The operator of a washing machine reads the water level through a long upright window. This part holds the glass. Positions are from the middle of the window, across and up, in mm.

- The window is a slot 40 wide and 330 high with round ends.
- The glass is 112 x 406 with corners of radius 32, and 10 thick, with a 3 mm rubber gasket on each face that should be squeezed by about 0.5.
- Ten M6 studs come through the glass at (±42, -115), (±42, 0), (±42, 115) and (±30, ±183). They stand 13 mm proud of the outer gasket, and lock nuts need 7 of that.
- The level must be readable in steps of 25 mm over 300 mm.
- Splashes are hot and alkaline.
- Two per machine, 80 a year.

Even pressure on the gasket matters more than strength, since the bath is shallow. A flat plate of 4 mm stainless 304 spreads the ten nuts' clamping force, and 4 mm plus the 7 mm nut stays within the 13 mm of stud.

The outline follows the glass, 112 x 406 mm with 32 mm corners, so no glass stands out past it. The window repeats the 40 x 330 mm slot, and the holes are 6.6 mm for M6.

The scale is cut into the plate itself: thirteen marks 25 mm apart, each 10 mm long and 0.3 mm deep, beside the slot. Engraved marks outlast a printed scale in alkaline splashes. Laser cutting and engraving make the whole piece without a bend.

CAD program (CadQuery, mm):

```python
"""Sight frame."""

import cadquery as cq

sight_length = 330
sight_w = 40
sight_studs = [(x, y) for x in (-42, 42) for y in (-115, 0, 115)] + [(x, y) for x in (-30, 30) for y in (-183, 183)]
sight_ticks = range(-150, 151, 25)


def sight_layer(t, hole):
    return (
        cq.Workplane("XY")
        .box(112, sight_length + 76, t, centered=(True, True, False))
        .edges("|Z")
        .fillet(32)
        .faces(">Z")
        .workplane(origin=(0, 0, 0))
        .slot2D(sight_length, sight_w, 90)
        .cutThruAll()
        .pushPoints(sight_studs)
        .hole(hole)
    )


ticks = (
    cq.Workplane("XY", origin=(0, 0, 4))
    .pushPoints([(sight_w / 2 + 8, y) for y in sight_ticks])
    .rect(10, 0.3)
    .extrude(-0.3)
)

result = sight_layer(4, 6.6).cut(ticks)
```
